Five floating research craft a year each need the upper shell of their sealed electronics housing. Heights count from the deck's top. The shell rises through a 574 mm hole in the 8 mm deck. At height 100 it carries a hatch frame with a 416 mm round wall and a 510 mm flange; hatch and mast weigh 5 kg. At height −11 it meets the lower shell's 3 mm rim. Sixteen M6 bolts pass there, at radius 319 (0°, 20° and 26° clockwise from each main axis) and 314 (diagonals), and eight M5 screws 294 along and 28 beside the main axes. Fourteen M16 connectors with 20 mm washers need flat seats: on each diagonal at heights 77 and 53; in front at 74, 35 to either side; behind at 74 and 42, 3 and 36 to one side. Two M5 antenna screws sit behind at 85, 26 and 48 to the other side. Expect sun and salt water.

The shell is large, thin and needed five times a year, so I vacuum-form it from 4 mm ASA, which stands sunlight, and rout and drill it afterwards. The draw stretches a 750 mm square sheet from 0.56 to 0.72 m², which leaves the drawn wall of 3 mm on average. The wall leans in by about 9° and is round, which is wrong for sealing washers. Four narrow and three wide flat bosses give the connectors their seats; the third wide one stays plain. Their faces lean by only 3° and run down to the foot, so there is no undercut and the shell leaves its mould. At the foot they reach radius 286, still inside the deck's 287, so the deck can be lowered over the finished hull. The flange turns outward under the deck to radius 300. It widens to 327 round the main axes, with an ear on each diagonal, only where bolts need it. The top opening is 416.6 mm, a slip fit for the hatch frame.

CAD program (CadQuery, mm):

```python
"""Upper hull."""

import math
import cadquery as cq

QUARTERS = (0, 90, 180, 270)
DIAGONALS = (45, 135, 225, 315)
CLEAR = {3: 3.4, 4: 4.5, 5: 5.5, 6: 6.6}  # clearance holes
DECK_T = 8
ROOT_BOLT_R = 314
STRIP_R = 319
STRIP_BOLTS = (0, -20, -26)
WALL = 3
FLANGE_TOP = -DECK_T
FLANGE_BOTTOM = FLANGE_TOP - 2 * WALL
FLANGE_R, LOBE_R, LOBE_ANGLE, EAR_R = 300, 327, 29, 12
HULL_TOP, HATCH_R = 100, 208.3
HULL_SIDE = [(268, HULL_TOP, 8), (281, 14, 8), (285, 8, 8), (285.6, FLANGE_TOP, 1)]  # radius, height, blend
BOSS_DRAFT, BOSS_EDGE, BOSS_CORNER = 3, 7, 9
NARROW_BOSS, WIDE_BOSS = (279, 42), (275, 128)  # face from the centre at the top, width
WIDE_BOSSES = (0, 90, 270)
PORT_D = 16.2  # for M16 x 1.5 glands and sockets
UPPER_PORT, LOWER_PORT, WIDE_PORT = 77, 53, 74
SERVICE_PORT = 42  # the rear boss's lower row
FRONT_PORTS, REAR_PORTS = (-35, 35), (-3, -36)  # across the boss
CARRIER_SCREWS = [(294, -28), (294, 28)]
CLAMP_Z = 85
CLAMP_SCREWS = (-48, -26)
CENTRE = [(0, 0)]


def polar(r, angle, about=(0, 0)):
    return about[0] + r * math.cos(math.radians(angle)), about[1] + r * math.sin(math.radians(angle))


def turn(point, angle, about=(0, 0)):
    return polar(point[1], angle + 90, polar(point[0], angle, about))


def rod(d, z0, z1, at=CENTRE):
    return cq.Workplane("XY", origin=(0, 0, z0)).pushPoints(at).circle(d / 2).extrude(z1 - z0)


def spin(points):
    """Revolves (radius, height) corners about z; a third number rounds that corner."""
    profile = cq.Workplane("XZ").moveTo(*points[0][:2])
    for before, point, after in zip(points, points[1:], [*points[2:], points[0]]):
        if len(point) == 2:
            profile = profile.lineTo(*point)
            continue
        corner = cq.Vector(point[:2])
        back = (cq.Vector(before[:2]) - corner).normalized()
        ahead = (cq.Vector(after[:2]) - corner).normalized()
        reach = point[2] / math.tan(back.getAngle(ahead) / 2)
        start, end = corner + back * reach, corner + ahead * reach
        profile = profile.lineTo(start.x, start.y).tangentArcPoint((end.x, end.y), relative=False)
    return profile.close().revolve(360, (0, 0, 0), (0, 1, 0))


def inward(points, by):
    """The line that runs at a distance to the right of these corners, with the blends that go with it."""
    ways = [(cq.Vector(b[:2]) - cq.Vector(a[:2])).normalized() for a, b in zip(points, points[1:])]
    moved = []
    for point, a, b in zip(points, [ways[0], *ways], [*ways, ways[-1]]):
        shift = cq.Vector(a.y + b.y, -a.x - b.x) * (by / (1 + a.dot(b)))
        moved.append((point[0] + shift.x, point[1] + shift.y, *[r + (by if a.cross(b).z > 0 else -by) for r in point[2:]]))
    return moved


def flange_prism(z0, z1):
    plane = cq.Workplane("XY", origin=(0, 0, z0))
    body = plane.circle(FLANGE_R).extrude(z1 - z0)
    for a in QUARTERS:
        lobe = (
            cq.Workplane("XY", origin=(0, 0, z0))
            .lineTo(*polar(LOBE_R, a - LOBE_ANGLE))
            .threePointArc(polar(LOBE_R, a), polar(LOBE_R, a + LOBE_ANGLE))
            .close()
            .extrude(z1 - z0)
        )
        body = body.union(lobe)
    ears = (
        cq.Workplane("XY", origin=(0, 0, z0))
        .polarArray(ROOT_BOLT_R - 20, 45, 360, 4)
        .slot2D(40 + 2 * EAR_R, 2 * EAR_R)
        .extrude(z1 - z0)
    )

    def is_corner(edge):
        r = math.hypot(edge.Center().x, edge.Center().y)
        return abs(r - FLANGE_R) < 0.01 or abs(r - LOBE_R) < 0.01

    return body.union(ears).edges("|Z").filter(is_corner).fillet(8)


STRIP_HOLES = [polar(STRIP_R, a) for a in STRIP_BOLTS]
FLANGE_BOLTS = [turn(p, a) for a in QUARTERS for p in (*STRIP_HOLES, polar(ROOT_BOLT_R, 45))]
FLANGE_SCREWS = [turn(p, a) for a in QUARTERS for p in CARRIER_SCREWS]


def on_boss(angle, across, height):
    """A place on a boss's outer face, with z pointing out of it."""
    slope = math.tan(math.radians(BOSS_DRAFT))
    face = (NARROW_BOSS if angle in DIAGONALS else WIDE_BOSS)[0] + (HULL_TOP - height) * slope
    place = cq.Plane(origin=(face, across, height), xDir=(0, 1, 0), normal=(1, 0, slope))
    return cq.Location((0, 0, 0), (0, 0, 1), angle) * cq.Location(place)


THRUSTER_PORTS = [on_boss(a, 0, UPPER_PORT) for a in DIAGONALS]
DOCK_PORTS = [on_boss(315, 0, LOWER_PORT), on_boss(45, 0, LOWER_PORT), on_boss(225, 0, LOWER_PORT), on_boss(270, FRONT_PORTS[1], WIDE_PORT)]
CHARGE_PORT, MAST_PORT = on_boss(135, 0, LOWER_PORT), on_boss(270, FRONT_PORTS[0], WIDE_PORT)
WHIP_PORT, SWITCH_PORT = (on_boss(90, y, WIDE_PORT) for y in REAR_PORTS)
VENT_PORT, POWER_PORT = (on_boss(90, y, SERVICE_PORT) for y in REAR_PORTS)
GLAND_PORTS = [*THRUSTER_PORTS, *DOCK_PORTS, WHIP_PORT]
PORTS = [*GLAND_PORTS, CHARGE_PORT, MAST_PORT, SWITCH_PORT, POWER_PORT, VENT_PORT]
CLAMP_PORTS = [on_boss(90, -x, CLAMP_Z) for x in CLAMP_SCREWS]
FORM_R = LOBE_R + 20


def boss(size, inset):
    """The bosses run down to the foot, so that the shell leaves its mould."""
    flare = (HULL_TOP - FLANGE_BOTTOM) * math.tan(math.radians(BOSS_DRAFT))
    sections = [
        cq.Sketch()
        .rect(2 * (50 + more - inset), size[1] + 2 * (more - inset))
        .vertices()
        .fillet(BOSS_CORNER + more - inset)
        .moved(cq.Location((size[0] - 50, 0, z)))
        for z, more in (
            (FLANGE_BOTTOM, flare),
            (HULL_TOP - inset - 1, (inset + 1) * flare / (HULL_TOP - FLANGE_BOTTOM)),
        )
    ]
    return cq.Workplane("XY").placeSketch(*sections).loft(ruled=True).faces(">Z").edges().fillet(BOSS_EDGE - inset)


def hull_form(inset):
    """All that lies under the upper hull's outer face, or under a face so far inside it."""
    form = spin([*inward([(0, HULL_TOP), *HULL_SIDE, (FORM_R, FLANGE_TOP)], inset), (FORM_R, -30), (0, -30)])
    for size, angles in ((NARROW_BOSS, DIAGONALS), (WIDE_BOSS, WIDE_BOSSES)):
        one = boss(size, inset)
        for a in angles:
            form = form.union(one.rotate((0, 0, 0), (0, 0, 1), a))
    return form


result = (
    flange_prism(FLANGE_BOTTOM, HULL_TOP + 1)
    .intersect(hull_form(0))
    .cut(hull_form(WALL))
    .cut(rod(2 * HATCH_R, HULL_TOP - 10, HULL_TOP + 1))
    .cut(rod(CLEAR[6], FLANGE_BOTTOM, FLANGE_TOP, FLANGE_BOLTS))
    .cut(rod(CLEAR[5], FLANGE_BOTTOM, FLANGE_TOP, FLANGE_SCREWS))
    .cut(cq.Workplane("XY").pushPoints(PORTS).cylinder(4 * WALL, PORT_D / 2))
    .cut(cq.Workplane("XY").pushPoints(CLAMP_PORTS).cylinder(4 * WALL, CLEAR[5] / 2))
)
```
